In a robot's brake, a hardened steel pin shoots up to catch a spinning steel disc. We need the guide that it slides in, 3,000 a year.

Datum: the rear face of the aluminium plate that carries the guide; plus is toward the disc.
- The plate has a reamed hole of Ø11, 12 mm deep and open at both ends. The motor's winding lies at −14.5 mm.
- The disc's underside runs at +1.5 mm. These heights can stray by 0.55 mm, so leave at least 0.7 mm free at nominal size.
- The pin is Ø7.92 and 11.2 mm long, and rises by 2.8 mm. When lowered, its top must be level with the guide's.
- The pin is hollow from below. A spring of Ø5 stands in its Ø5.5 bore, pushes it up with only 2 to 3 N and needs a seat.
- The disc, 2 mm thick, pushes the pin sideways with about 100 N, after a short, harder blow.
- No oil can be added later.

A steel pin sliding straight in aluminium would soon wear the hole oval under side blows. Phosphor bronze takes the blows and runs against hard steel with little lubrication, so I turn a cup from it.

It is 12.7 mm long. Even with the pin raised, 8.4 mm of it stays guided, so 100 N gives a mean pressure of 100 / (8 × 8.4) = 1.5 MPa. The disc pushes 1.8 mm above the mouth, which raises that to about 8 MPa at the edge. The Ø8 bore is made 0.08 mm wider than the pin. Pressing the sleeve into the plate closes it by about 0.025 mm, so some 0.055 mm of play is left, and a weak spring can still move the pin.

The outside is Ø11.04, a press fit in the Ø11 hole. A lip, Ø13 and 0.7 mm thick, stops the sleeve on the plate and sets its height, 0.8 mm below the disc. The floor is 1 mm thick and seats the spring. Its Ø2 vent lets air in as the pin rises, and out as it sinks; otherwise suction would hold the pin back. The floor ends flush with the plate, 2.5 mm clear of the winding.

CAD program (FreeCAD, mm):

```python
"""Large brake sleeve. Guides the pin in the aluminium plate and takes its side load; the floor has a vent.
Drawn about its own axis, Z. The plate's rear face, the brief's datum, is at Z = 31; plus is toward the disc"""

import math
import FreeCAD as App
import Part
from FreeCAD import Vector

BREAK = 0.3  # broken edge
TIGHT = 0.02  # a side, on bronze that is pressed into aluminium
BRAKE_GAP = 0.8
SLEEVE_LIP = 0.7
SLEEVE_FLOOR = 1
SLEEVE_VENT = 2


class Module:
    """Sizes of the robot joint that holds the brake. Heights count along the joint's axis."""

    def __init__(self, seat, shield_spigot, shield_h, pin, sleeve):
        self.pin = pin
        self.sleeve = sleeve
        self.rear_z = seat - shield_spigot
        self.deck = seat + shield_h
        self.star_z = self.deck + SLEEVE_LIP + BRAKE_GAP
        self.pin_floor = self.rear_z + SLEEVE_FLOOR
        self.pin_top = self.star_z - BRAKE_GAP


LARGE = Module(
    seat=24, shield_spigot=5, shield_h=7,
    pin=8, sleeve=11,
)


def chamfered(corners):
    """The outline through (r, z) corners; a third number chamfers its corner."""
    points = []
    for before, here, after in zip(corners[-1:] + corners[:-1], corners, corners[1:] + corners[:1]):
        for other in (before, after) if len(here) > 2 else (here,):
            share = here[2] / math.dist(here[:2], other[:2]) if len(here) > 2 else 0
            points.append((here[0] + (other[0] - here[0]) * share, here[1] + (other[1] - here[1]) * share))
    return points


def half_section(corners):
    points = [Vector(r, 0, z) for r, z in chamfered(corners)]
    return Part.Face(Part.makePolygon(points + points[:1]))


def brake_sleeve_profile(j):
    bore, r, vent = j.pin / 2, j.sleeve / 2 + TIGHT, SLEEVE_VENT / 2
    return [(vent, j.rear_z), (r, j.rear_z, BREAK), (r, j.deck), (r + 1, j.deck), (r + 1, j.pin_top), (bore, j.pin_top, BREAK), (bore, j.pin_floor), (vent, j.pin_floor)]


j = LARGE

result = half_section(brake_sleeve_profile(j)).revolve(Vector(0, 0, 0), Vector(0, 0, 1), 360)
Part.show(result)
```
